- Fixed ring gear and middle case of a 5:1 planetary reducer, greased inside, splashed outside.
- Datum: the joint to the motor adapter, plus toward the output.
- Three planets of 36 teeth, module 0.5, 20 degrees, circle the axis at 15 mm, from 28.4 to 38.4 mm, round a 24-tooth sun. Each loads the ring with 161 N at peak. Their carrier is 45 mm across.
- Adapter: register 64 mm across and 6 mm long, then a 50 mm nose to 22.5 mm; a 64 x 1.5 O-ring; four M4 screws at (±32, ±23.5).
- Output housing: joint at 42 mm, bore 56 mm, 4.8 mm deep, with a 56 x 1.5 O-ring in a step at its mouth; four M5 screws on an 80 mm circle, on the diagonals, reaching 16.8 mm back from the joint.
- Ring, sun and carrier must share one axis.
- Room: 45 mm from the axis to each side.
- The workshop cannot grind or nitride teeth. 3,000 a year.

A ring round this sun and these planets has 24 + 2 × 36 = 96 teeth. Contact stress is 473 × √(161/(10 × 18) × (1 − 36/96)) = 354 MPa, which 42CrMo4 bears at 300 HB. So the teeth are broached in bar already treated to that hardness, and no later quench can distort them.

The teeth run from 27 to 40 mm and cover the planets with over 1 mm to spare at each end. The bore is wider on both sides, 64 and 50.5 mm, so the broach runs clear. Tips stop at 47.1 mm, which clears the planets' root fillets.

Both registers are ground while the piece is held on its teeth. The 56 mm spigot and the adapter's register are each 0.01 mm tight, so neither joint can shift the ring.

The body is turned from hollow bar and milled 72 mm square.  A step 2.1 mm deep at the adapter holds the O-ring.

The part in CadQuery (millimetres):

```python
"""Gear housing; z = 0 is the joint to the motor adapter, and the output lies toward -z."""

from math import acos, cos, degrees, pi, radians, sin, tan
import cadquery as cq

SEAT = 0.01  # the spigot is this much over the output housing's bore
EDGE = 0.5  # lead-in chamfer
PITCH = {2: 0.4, 3: 0.5, 4: 0.7, 5: 0.8, 10: 1, 20: 1}  # M10 and M20 are fine threads
ORING_STEP = 2.3
ORING_W = 2.1
GEAR_SQUARE, GEAR_CORNER_D, GEAR_L, NECK_L, NECK_D = 72, 92, 37.5, 4.5, 63
CASE_PCD, CASE_THREAD = 80, 14
REGISTER_D = 64
ADAPTER_SCREW_AT = (32, 23.5)
GEAR_SPIGOT_D, GEAR_SPIGOT_L, RING_FROM, RING_TO = 56, 4.5, -40, -27
MODULE = 0.5
RING = 96
BACKLASH = 0.012


def polar(r, angle):
    return r * cos(radians(angle)), r * sin(radians(angle))


def circle_of(r, count, start=0):
    return [polar(r, start + 360 * k / count) for k in range(count)]


def corners(x, y):
    return [(x, y), (-x, y), (-x, -y), (x, -y)]


def steps(z, *runs, bore=False, edge=EDGE):
    """A turned contour as (diameter, z) points from z through (diameter, end) runs; its outer edges are chamfered."""
    side, points = -1 if bore else 1, []
    for k, (d, end) in enumerate(runs):
        before, after = (runs[j][0] if 0 <= j < len(runs) else d - side * 99 for j in (k - 1, k + 1))
        lead, tail = (max(0, min(edge, side * (d - other) / 4, (end - z) / 4)) for other in (before, after))
        points += [(d - side * 2 * lead, z), (d, z + lead)] if lead else [(d, z)]
        points += [(d, end - tail), (d - side * 2 * tail, end)] if tail else [(d, end)]
        z = end
    return points


def spigot(z, *runs, edge=EDGE):
    """A contour that ends against a face, and so has no chamfer there."""
    return steps(z, *runs, edge=edge)[:-2] + [runs[-1]]


def half_section(outside, inside=None):
    """The section between two turned contours, to revolve about z; without the inner one it reaches the axis."""
    inside = inside or [(0, outside[0][1]), (0, outside[-1][1])]
    return cq.Workplane("XZ").polyline([(d / 2, z) for d, z in outside + inside[::-1]]).close()


def turned_away(contour):
    """The section of all that lies outside a turned contour."""
    return half_section([(200, contour[0][1]), (200, contour[-1][1])], contour)


def drilled_depth(size, thread):
    return thread + 2.5 * PITCH[size]


def drill_point(d):
    return d / 2 / tan(radians(70))


def tapped_holes(points, size, thread):
    """Blind tapped holes that run from z = 0 toward -z."""
    core, depth = size - PITCH[size], drilled_depth(size, thread)
    section = half_section([(0, -depth - drill_point(core)), (core, -depth), (core, -thread), (size, -thread), (size, 0)], [(0, 0)])
    hole = section.revolve(360, (0, 0, 0), (0, 1, 0)).val()
    return cq.Workplane("XY").pushPoints(points).eachpoint(lambda loc: hole.moved(loc))


def flank(module, teeth, thickness, r_from, r_to, count=3):
    """(radius, half angle in degrees) along a 20 degree involute flank; thickness is on the pitch circle."""
    pitch_r = module * teeth / 2
    base_r = pitch_r * cos(radians(20))
    involute = lambda r: tan(acos(min(1, base_r / r))) - acos(min(1, base_r / r))
    start = max(r_from, base_r)
    radii = [start + (r_to - start) * k / (count - 1) for k in range(count)]
    return [(r, degrees(thickness / 2 / pitch_r + involute(pitch_r) - involute(r))) for r in radii]


def toothed(teeth, points, z=0):
    """A gear's outline from one flank, with a tooth on +x."""
    (foot_r, foot), (mid_r, mid), (tip_r, tip) = points
    pitch = 360 / teeth
    outline = cq.Workplane("XY", origin=(0, 0, z)).moveTo(*polar(foot_r, -foot))
    for a in (k * pitch for k in range(teeth)):
        outline = (
            outline
            .threePointArc(polar(mid_r, a - mid), polar(tip_r, a - tip))
            .threePointArc(polar(tip_r, a), polar(tip_r, a + tip))
            .threePointArc(polar(mid_r, a + mid), polar(foot_r, a + foot))
            .threePointArc(polar(foot_r, a + pitch / 2), polar(foot_r, a + pitch - foot))
        )
    return outline.close()


ADAPTER_SCREWS = corners(*ADAPTER_SCREW_AT)
CASE_SCREWS = circle_of(CASE_PCD / 2, 4, 45)
GEAR_FRONT = -GEAR_L - NECK_L - GEAR_SPIGOT_L
RING_TIP_D, RING_ROOT_D = MODULE * (RING - 1.8), MODULE * (RING + 2.5)  # short tips clear the planets' root fillets
GEAR_OUTSIDE = spigot(GEAR_FRONT, (GEAR_SPIGOT_D + SEAT, -GEAR_L - NECK_L), (NECK_D, -GEAR_L))
GEAR_BORE = steps(GEAR_FRONT, (50.5, RING_FROM), (RING_TIP_D, RING_TO), (REGISTER_D, -ORING_W), (REGISTER_D + ORING_STEP, 0), bore=True, edge=0.4)
ADAPTER_THREAD = 12

gaps = flank(MODULE, RING, pi * MODULE / 2 + BACKLASH, RING_TIP_D / 2 - 0.1, RING_ROOT_D / 2)
ring_gear = (
    toothed(RING, gaps, RING_FROM - 1)
    .extrude(RING_TO - RING_FROM + 2)
    .rotate((0, 0, 0), (0, 0, 1), 180 / RING)
)
case_holes = (
    tapped_holes(CASE_SCREWS, 5, CASE_THREAD)
    .rotate((0, 0, 0), (1, 0, 0), 180)
    .translate((0, 0, -GEAR_L))
)

housing = (
    cq.Workplane("XY")
    .rect(GEAR_SQUARE, GEAR_SQUARE)
    .extrude(GEAR_FRONT)
    .intersect(cq.Workplane("XY").circle(GEAR_CORNER_D / 2).extrude(GEAR_FRONT))
    .cut(turned_away(GEAR_OUTSIDE).revolve(360, (0, 0, 0), (0, 1, 0)))
    .cut(half_section(GEAR_BORE).revolve(360, (0, 0, 0), (0, 1, 0)))
    .cut(ring_gear)
    .cut(tapped_holes(ADAPTER_SCREWS, 4, ADAPTER_THREAD))
    .cut(case_holes)
)

result = housing
```
